- The nut of a gripper's lead screw. It slides along the screw and swings two levers, one on each side.
- Datum: the screw's axis.
- Screw: M6 x 1, stainless steel, greased. Its full thread ends 1.1 mm before the outer end of the nut's free length.
- Levers: each ends in a round nose, 8 mm across and 14 mm thick, whose centre wanders between 9.5 and 12.3 mm from the axis. Both noses stay at one height. The levers are anodised aluminium 7075. From its nose, each slopes 30° toward the screw's inner end when the nut is at the outer end of its travel, and 15° toward the outer end when the nut is at the inner.
- Guide: a slot 14.4 mm wide, which must also keep the nut from turning.
- Travel: 16 mm, within 30.6 mm of free length.
- Load: 1,000 N along the screw at peak, shared by both noses.
- Play at the noses shows up at the fingertips, so keep it small.
- One per gripper; 30 a year.

The nut rubs on a stainless screw and on two noses, so it is brass C360, which runs well on both and cuts cleanly. It is milled to its outline from 14 mm thick stock, then drilled and tapped.

Fourteen millimetres of height and 16 mm of travel use 30 of the 30.6 mm. That keeps at least 13 turns of thread in mesh, with 1,000 N / 118 mm² = 8.5 MPa on the flanks. The 14 mm thickness leaves 0.2 mm a side in the guide, whose walls stop it turning.

Each side has an open slot 8.08 mm high, so a nose has 0.08 mm of play and can slide in and out as its lever swings. The slot's floor lies 5 mm from the axis, 0.5 mm clear of the nose. The jaws are 3 mm thick. The inner ones end 13.3 mm from the axis and the outer ones 14.5 mm, since the levers slope more steeply toward the inner end; so the nut goes onto the screw with its shorter jaws first. With 500 N on a nose at its farthest, they see about 95 MPa where the 3.4 mm root radius ends.

CAD program (build123d, mm):

```python
"""Crosshead. The screw's axis is y, with its outer end toward +y."""

import math
from collections import defaultdict, namedtuple
from build123d import *

Y = Vector(0, 1, 0)
DOWN = (Align.CENTER, Align.CENTER, Align.MAX)
TRIPOD = 6.35  # 1/4-20 UNC, ISO 1222
PITCH = {2.5: 0.45, 3: 0.5, 4: 0.7, 5: 0.8, 6: 1, 8: 1.25, TRIPOD: 1.27}  # ISO 261 coarse
Bore = namedtuple("Bore", "at along d depth tap blind sink ream", defaults=(False, False, 0, False))


def frame(origin, z_dir, x_dir=None):
    return Location(Plane(origin, x_dir=x_dir, z_dir=z_dir))


def tapped(points, along, m, depth, blind=False):
    return [Bore(Vector(p), along, m, depth, True, blind) for p in points]


def drill(holes):
    """Cuts a table of holes into the part being built."""
    alike = defaultdict(list)
    for h in holes:
        alike[h[2:]].append(frame(h.at, -h.along))
    for (d, depth, _, blind, sink, _), places in alike.items():
        with Locations(*places):
            Cylinder(d / 2, depth, align=DOWN, mode=Mode.SUBTRACT)
            if blind:
                Cylinder((d - PITCH[d]) / 2, depth + 3 * PITCH[d], align=DOWN, mode=Mode.SUBTRACT)
            if sink:
                Cone(d / 2, sink / 2, (sink - d) / 2, align=DOWN, mode=Mode.SUBTRACT)


def outline(points):
    """A flat face through corners (u, v), or (u, v, radius) where the corner is rounded."""
    corners, spans = [Vector(*p[:2]) for p in points], []
    for k, p in enumerate(points):
        here = corners[k]
        if len(p) < 3 or not p[2]:
            spans.append((here,))
            continue
        a, b = (corners[k - 1] - here).normalized(), (corners[(k + 1) % len(points)] - here).normalized()
        half = math.radians(a.get_angle(b)) / 2
        back = p[2] / math.tan(half)
        spans.append((here + a * back, here + (a + b).normalized() * (p[2] / math.sin(half) - p[2]), here + b * back))
    edges = []
    for span, following in zip(spans, spans[1:] + spans[:1]):
        if len(span) == 3:
            edges.append(Edge.make_three_point_arc(*span))
        if (following[0] - span[-1]).length > 1e-6:
            edges.append(Edge.make_line(span[-1], following[0]))
    return Face(Wire(edges))


def prism(points, start, end, plane=Plane.XY, mode=Mode.ADD):
    """Extrudes an outline drawn on a plane, between two heights above it."""
    extrude(plane.offset(start) * outline(points), end - start, dir=plane.z_dir, mode=mode)


LEAD_SCREW_D = 6
KNUCKLE_T = 14
OUTER_PIVOT = Vector(30.5, 66)
LEVER_L = 21
NOSE_R = 4
CROSSHEAD_H = 14


def crosshead_outline():
    jaw, root, under, over = NOSE_R + 0.04, OUTER_PIVOT.X - LEVER_L - NOSE_R - 0.5, 13.3, 14.5
    half = [(under, -CROSSHEAD_H / 2, 1), (under, -jaw), (root, -jaw, 3.4), (root, jaw, 3.4), (over, jaw), (over, CROSSHEAD_H / 2, 1)]
    return half + [(-p[0], *p[1:]) for p in half[::-1]]


def crosshead_holes():
    return tapped([(0, CROSSHEAD_H / 2, 0)], -Y, LEAD_SCREW_D, CROSSHEAD_H)


with BuildPart() as piece:
    prism(crosshead_outline(), -KNUCKLE_T / 2, KNUCKLE_T / 2)
    drill(crosshead_holes())

result = piece.part
```
